Folding propeller blades pivot on two steel bushes that stand up from a hub. This part ties the tops of the bushes together and closes the hub. Measure from the hub's centre.

- Bushes: 7.95 mm across, at ±36 mm. They end 4 mm above the hub's middle block, on which the part lies. A flanged M5 screw goes into each from above.
- The block has two M5 threads at ±19 mm on the same line.
- Each blade pulls outward with 1.8 kN at 4,000 rpm, 4.25 mm above the hub's face. The part's underside is 10.3 mm above that face.
- Under it, round each bush, a disc spring of 16 mm diameter pushes up with as much as 155 N.
- Outdoors; 3,000 a year.

Taking the bush as held at the two faces, this end gets 4.25 / 10.3 of the pull, or 0.74 kN. The two blades pull in opposite directions, so the part is simply a strap in tension between the bushes.

A flat plate of 4 mm 6061 aluminium does that, and it ends flush with the bushes, so their screws seat squarely. The waist is 19 mm wide. Beside a 5.5 mm screw hole 54 mm² remain, which gives 14 MPa. The ends are 24 mm round, to cover the whole rim of each disc spring.

The outline is laser cut. A laser edge is too rough for the bushes, so those holes are drilled and reamed to 8.1 mm in a jig, which also holds their spacing. The block's screws have wider holes, so the bushes locate the plate and the screws only hold it down. It is tumbled and anodised.

The model, in build123d:

```python
"""Hub plate."""

from build123d import *

BLADE_PIVOT = 36
HUB_DISC_D = 45
HUB_END_D = 24
HUB_WAIST = 19
HUB_PLATE_T = 4
HUB_PLATE_SCREW = 19
BLADE_BUSH_D = 8
BUSH_PLAY = 0.05
PIVOTS, PLATE_SCREWS = [(0, BLADE_PIVOT), (0, -BLADE_PIVOT)], [(0, HUB_PLATE_SCREW), (0, -HUB_PLATE_SCREW)]


def hub_plan(disc):
    with BuildSketch() as plan:
        Rectangle(HUB_WAIST, 2 * BLADE_PIVOT)
        with Locations(PIVOTS):
            Circle(HUB_END_D / 2)
        if disc:
            Circle(HUB_DISC_D / 2)
        fillet([v for v in plan.vertices() if abs(abs(v.X) - HUB_WAIST / 2) < 0.01], 5.5 if not disc else 4.2)
    return plan.sketch


with BuildPart() as plate:
    extrude(hub_plan(disc=False), HUB_PLATE_T)
    with Locations(PLATE_SCREWS):
        Hole(5.5 / 2)
    with Locations(PIVOTS):
        Hole(BLADE_BUSH_D / 2 + BUSH_PLAY)

result = plate.part
```
